- Shell of a T-shaped robot joint; 400 a year.
- S is mm behind the output flange's face, along the output axis. The neck's axis crosses at S67; its face lies 61 below.
- Gear stack: Ø90, ending at S42.5. Twelve M3 screws on Ø84 reach S49.3; four 3 mm pins on that circle reach S48.
- Stator: Ø70 h7, S49 to S67, 3.5 N m, housing up to 80 °C.
- Rear plate: Ø69.88 up to S74, Ø81.5 behind; six M3 on Ø76.
- Cap: Ø81.8 spigot, seated at S121.5; four M2.5 and a 3 mm pin on Ø88.
- Neck: takes a spigot Ø83.98 × 10 with 16 radial M3 screws, 4 above the neck's face. A fixed Ø89 ring, 11 behind the spigot's face, must stay clear.
- Four cables of up to 2.3 mm pass from neck to rear bay, through a guide with two M2.5 screws.
- A collision puts 324 N m about the output axis into the neck.

The collision bends the corner between neck and barrel, so I make both from one 6061-T6 billet with a 4 mm fillet in the crease. A casting would still need its seats for gear, stator, cap and spigot machined.

The barrel is 95 across. That leaves only 2.5 mm round the gear, but the gear's torque enters the thick shoulder at S42.5, where its threads and pin holes are. The stator seat is 69.9, bored to +0.01/-0.02: the shrink grips by at least 0.06 cold, and about 0.01 is left at 80 °C.

Behind S74 the bore opens to 82, leaving a 6.5 mm rim for the cap's threads. The neck's socket is 84 by 11.5 deep, and its mouth opens to 91 to clear the fixed ring. The radial holes are countersunk to 6.

The cable room starts at S45, behind the gear's bore. A 21 × 30 window with rounded corners leads from it into the rear bay. Four low pads sit round the front rim.

The part in CadQuery (millimetres):

```python
"""Housing. The origin is the centre of the neck's face; x runs rearward, z up. A station is the brief's S, so x = S - 67."""

import math
import cadquery as cq

AXIS_Z = 61  # the axis above the neck's face
FACE_X = -67  # the flange's face from the neck's axis
BARREL_D, RIM_S, CAP_S = 95, 12.5, 121.5
NECK_D, CREASE_R = 94.8, 4
BAND_D, BAND_H, BAND_RUN = 95.4, 7.5, 1.5  # raised band at the neck's foot
LUG_N, LUG_L, LUG_W, LUG_H, LUG_RUN = 4, 12.5, 17, 1.5, 2  # pads at the rim; their flanks fall over LUG_RUN
FLANGE_D = 84
LINK_N, LINK_S, LINK_Z, LINK_CSK = 16, 7.5, 4, 6  # radial M3 screws of the arm: station on the flange, height on the neck
RING_OD, RING_S = 89, 11  # clamp ring behind the flange
PRESS = 0.02
SHRINK = 0.1
EDGE = 0.3  # lead-in and broken edge
PITCH = {2: 0.4, 2.5: 0.45, 3: 0.5, 15: 0.5}
CLEAR = {2: 2.4, 2.5: 2.9, 3: 3.4}
GEAR_THREAD = 8
PLATE_THREAD = 6
CAP_THREAD = 7.5
NECK_THREAD = 5
GEAR_D, GEAR_PCD, GEAR_N, GEAR_START = 90, 84, 12, 15
KEY_D, KEY_L, KEY_N, KEY_START, KEY_S, KEY_ROOM = 3, 12, 4, 30, 36, 1.5  # dowels through brim and front plate into the housing
STATOR_D = 70
STATOR_SEAT = STATOR_D - SHRINK  # the stator, h7, goes in with the housing at 140 C
SHOULDER_S = 42.5
BAY_D = 82
BAY_S = 74
PLATE_N, PLATE_PCD, PLATE_START = 6, 76, 30
SOCKET_DEPTH = LINK_S + LINK_Z  # the socket takes another module's flange
RUNNING_GAP = 0.7  # from the neck to that module's clamp ring, which stands still
NECK_MOUTH_D, NECK_MOUTH_Z = RING_OD + 2, SOCKET_DEPTH - RING_S + RUNNING_GAP
NECK_POCKET_D, NECK_POCKET_Z = 76, 13
ROOM_S, ROOM_Z, ROOM_R = 45, 17.5, 11  # room for the link lead, behind the gear's bore
WINDOW_S, WINDOW_END, WINDOW_W, WINDOW_Z, WINDOW_R = 82, 103, 30, 25, 5.5
SADDLE_R = 12
SADDLE_ARC = 150
CAP_PCD = 88
CAP_N = 4
CAP_KEY_OUT = 3.5
FLIP = (180, 0, 0)


def at(station, angle=0):
    """The frame at a station: z runs rearward along the axis, x points up before the turn."""
    return cq.Plane((FACE_X + station, 0, AXIS_Z), (0, 0, 1), (1, 0, 0)).rotated((0, 0, angle))


CAP_KEY = (CAP_PCD / 2, 0)


def turned(outside, inside=()):
    """A turned piece about z, from (diameter, z) corners; a third number is the corner's chamfer."""
    corners = [*outside, *(inside[::-1] or [(0, outside[-1][1]), (0, outside[0][1])])]
    points = []
    for k, (d, z, *size) in enumerate(corners):
        corner = cq.Vector(d / 2, z, 0)
        if size:
            for near in (corners[k - 1], corners[(k + 1) % len(corners)]):
                along = (cq.Vector(near[0] / 2, near[1], 0) - corner).normalized()
                points.append(corner + along * size[0])
        else:
            points.append(corner)
    return cq.Workplane("XZ").polyline([(p.x, p.y) for p in points]).close().revolve(360, (0, 0, 0), (0, 1, 0))


def drill_depth(size, thread):
    """A blind thread is drilled three pitches deeper."""
    return thread + 3 * PITCH[size]


def tapped(points, size, thread):
    """Blind tapped holes below the points: the thread at its major diameter, then the core hole."""
    return points.cboreHole(size - PITCH[size], size, thread, drill_depth(size, thread))


def countersunk(diameter, mouth, depth):
    """A hole below z = 0 with a 90 degree countersink."""
    return turned([(diameter, -depth), (diameter, (diameter - mouth) / 2), (mouth + 1, 0.5)])


BARREL_BORE = [(GEAR_D + 1, RIM_S), (GEAR_D, RIM_S + 0.5), (GEAR_D, SHOULDER_S), (STATOR_SEAT, SHOULDER_S, 0.5), (STATOR_SEAT, BAY_S, 0.5),
               (BAY_D, BAY_S), (BAY_D, CAP_S - 0.8), (BAY_D + 1.6, CAP_S)]
NECK_OUTSIDE = [(BAND_D, 0, 0.5), (BAND_D, BAND_H), (NECK_D, BAND_H + BAND_RUN), (NECK_D, AXIS_Z)]
NECK_SOCKET = [(NECK_MOUTH_D, 0), (NECK_MOUTH_D, NECK_MOUTH_Z), (FLANGE_D, NECK_MOUTH_Z, 0.5), (FLANGE_D, SOCKET_DEPTH), (NECK_POCKET_D, SOCKET_DEPTH),
               (NECK_POCKET_D, NECK_POCKET_Z)]
KEY_DEPTH, CAP_KEY_DEPTH = KEY_S + KEY_L + KEY_ROOM - SHOULDER_S, KEY_L - CAP_KEY_OUT + KEY_ROOM


def room():
    """The cable room in the neck."""
    front = (
        cq.Workplane("XY")
        .box(NECK_D, NECK_D, ROOM_Z, centered=(False, True, False))
        .translate((FACE_X + ROOM_S - NECK_D, 0, 0))
    )
    return (
        cq.Workplane("XY")
        .circle(NECK_POCKET_D / 2)
        .extrude(ROOM_Z)
        .cut(front)
        .faces("<X")
        .edges("|Z")
        .fillet(ROOM_R)
    )


def window():
    """The window from the neck to the rear bay."""
    return (
        cq.Workplane("XY")
        .box(WINDOW_END - WINDOW_S, WINDOW_W, WINDOW_Z, centered=(True, True, False))
        .edges("|Z")
        .fillet(WINDOW_R)
        .translate((FACE_X + (WINDOW_S + WINDOW_END) / 2, 0, 0))
    )


def lug():
    """One pad on top of the barrel, about z, from the rim at z = 0."""
    r, sunk = BARREL_D / 2, 0.5
    foot = math.sqrt(r * r - LUG_W * LUG_W / 4)
    top = math.sqrt((r + LUG_H) ** 2 - (LUG_W / 2 - LUG_RUN) ** 2)
    fall = (top - foot) / LUG_RUN
    flanks = (
        cq.Workplane("XY")
        .polyline([(foot - fall, -LUG_W / 2 - 1), (foot + fall * LUG_W / 2, 0), (foot - fall, LUG_W / 2 + 1)])
        .close()
        .extrude(2 * LUG_L)
    )
    return turned(
        [(2 * (r + LUG_H), 0), (2 * (r + LUG_H), LUG_L - LUG_RUN), (2 * (r - sunk), LUG_L + sunk * LUG_RUN / LUG_H)],
        [(2 * r - 3, 0), (2 * r - 3, LUG_L + sunk * LUG_RUN / LUG_H)],
    ).intersect(flanks)


barrel = turned([(BARREL_D, RIM_S), (BARREL_D, CAP_S, EDGE)]).val().moved(at(0, 180).location)
neck = turned(NECK_OUTSIDE).rotate((0, 0, 0), (0, 0, 1), 90)
housing = cq.Workplane(obj=barrel).union(neck).edges("%BSPLINE").fillet(CREASE_R)

pad = lug().val()
for k in range(LUG_N):
    housing = housing.union(pad.moved(at(RIM_S, 45 + 360 * k / LUG_N).location))

housing = (
    housing.cut(turned(BARREL_BORE).val().moved(at(0).location))
    .cut(turned(NECK_SOCKET))
    .cut(room())
    .cut(window())
)

link = countersunk(CLEAR[3], LINK_CSK, 8).rotate((0, 0, 0), (0, 1, 0), 90).translate((BAND_D / 2, 0, LINK_Z))
for k in range(LINK_N):
    housing = housing.cut(link.rotate((0, 0, 0), (0, 0, 1), 360 * k / LINK_N))

shoulder = cq.Workplane(at(SHOULDER_S))
housing = tapped(
    housing.copyWorkplane(shoulder.transformed(rotate=FLIP)).polarArray(GEAR_PCD / 2, GEAR_START, 360, GEAR_N),
    3, GEAR_THREAD,
)
housing = (
    housing.copyWorkplane(shoulder)
    .polarArray(GEAR_PCD / 2, KEY_START, 360, KEY_N)
    .circle((KEY_D - PRESS) / 2)
    .cutBlind(KEY_DEPTH)
)
housing = tapped(
    housing.copyWorkplane(cq.Workplane(at(BAY_S))).polarArray(PLATE_PCD / 2, PLATE_START, 360, PLATE_N),
    3, PLATE_THREAD,
)
housing = tapped(
    housing.copyWorkplane(cq.Workplane(at(CAP_S))).polarArray(CAP_PCD / 2, 45, 360, CAP_N),
    2.5, CAP_THREAD,
)
housing = (
    housing.copyWorkplane(cq.Workplane(at(CAP_S)))
    .pushPoints([CAP_KEY])
    .circle((KEY_D - PRESS) / 2)
    .cutBlind(-CAP_KEY_DEPTH)
)
saddle = cq.Workplane("XY", origin=(0, 0, ROOM_Z)).transformed(rotate=FLIP)
housing = tapped(
    housing.copyWorkplane(saddle).polarArray(SADDLE_R, -SADDLE_ARC / 2, SADDLE_ARC, 2),
    2.5, NECK_THREAD,
)

result = housing
```
